Each machine has two worm drives, and each worm's far end needs a closed cap that holds its floating bearing. One design must serve both, so 60 are needed a year.

Zero is the housing's outer face, and depths run inward.

- **Housing:** bore 120 mm with a 2 mm chamfer at its mouth, in a flat round face of 190 mm that may be tapped. The worm runs in an oil bath, which must not leak.
- **Bearing:** NU208, 80 mm outside, 18 mm wide, at depth 32 to 50 mm. Its outer ring is to be a press fit. It takes up to 2.4 kN radially and no thrust.
- **Worm:** its end comes to depth 30 mm.
- **Outside:** at one of the drives a plate lies 25 mm in front of the face, on one side only, from 60 mm off the axis outward. A pocket in it, 64 mm wide and centred 68 mm off the axis, gives 37 mm.

Since the bearing sits deep in the housing, the cap gets a long spigot that reaches 50 mm in and carries the bearing at its end. The spigot is ground to 119.95 mm, so it centres the worm with 0.05 mm of play. Its wall round the bearing is 20 mm thick.

The pocket for the bearing is 79.97 mm, a light press fit. Behind it a 70 mm recess leaves a shoulder for the outer ring and 6 mm of air before the worm's end. An O-ring in the spigot, 12 mm inside the face and past the housing's chamfer, keeps the oil in.

The flange is 190 mm across and 16 mm thick, with four M12 screws on 160 mm. Flange and screw head need 16 + 12 = 28 mm, more than the 25 mm before the plate, so the cap is turned until one head lies over the pocket.

I turn it from continuous-cast GJL-300 bar: at 60 simple round pieces a year, a pattern isn't needed.

CAD program (CadQuery, mm):

```python
"""Worm cap."""

import cadquery as cq


def tight(d):
    """The interference of a bearing ring or seal of that diameter in its seat."""
    return 0.03 if d <= 80 else 0.04 if d <= 200 else 0.08


PLAY = 0.05  # running and sliding fits
CLEAR = {4: 4.5, 5: 5.5, 6: 6.6, 8: 9, 10: 11, 12: 13.5, 16: 17.5, 20: 22, 24: 26}
GROOVE = {2: (2.7, 1.6), 3: (4, 2.4), 4: (5.4, 3.2), 5: (6.7, 4)}  # O-ring cord: width, depth
NU208 = (40, 80, 18)  # bore, outside, width
BELL_SPIGOT = 120
BELL_FLANGE = 190
SPIGOT_RING = (115, 3)  # bore, cord
WORM_CAP_RING_Z = -12
BELL_BOLTS = 160
WORM_CAP_Z = (-50, 16)
WORM_CAP_SCREWS = 12


def revolved(points):
    """Revolves a section of (diameter, z) about z."""
    return cq.Workplane("XZ").polyline([(d / 2, z) for d, z in points]).close().revolve(360, (0, 0, 0), (0, 1, 0))


def make_worm_cap():
    """Holds the floating bearing at the worm's far end; both its rings are pressed, so it has clearance C3."""
    bottom, top = WORM_CAP_Z

    spigot = BELL_SPIGOT - PLAY
    body = revolved([
        (0, bottom), (spigot - 4, bottom), (spigot, bottom + 2), (spigot, 0),
        (BELL_FLANGE, 0), (BELL_FLANGE, top - 2), (BELL_FLANGE - 4, top), (0, top),
    ])

    _, outside, bearing_width = NU208
    seat = outside - tight(outside)
    relief = outside - 10
    shoulder = bottom + bearing_width
    end = shoulder + 8
    bore = revolved([
        (0, bottom), (seat + 2, bottom), (seat, bottom + 1), (seat, shoulder),
        (relief, shoulder), (relief, end - 1), (relief + 2, end), (0, end),
    ])

    _, cord = SPIGOT_RING
    width, depth = GROOVE[cord]
    groove = (
        cq.Workplane("XY", origin=(0, 0, WORM_CAP_RING_Z - width / 2))
        .circle(BELL_SPIGOT / 2 + 1)
        .circle(BELL_SPIGOT / 2 - depth)
        .extrude(width)
    )

    screw_holes = (
        cq.Workplane("XY")
        .polarArray(BELL_BOLTS / 2, 0, 360, 4)
        .circle(CLEAR[WORM_CAP_SCREWS] / 2)
        .extrude(top)
    )

    return body.cut(bore).cut(groove).cut(screw_holes)


result = make_worm_cap()
```
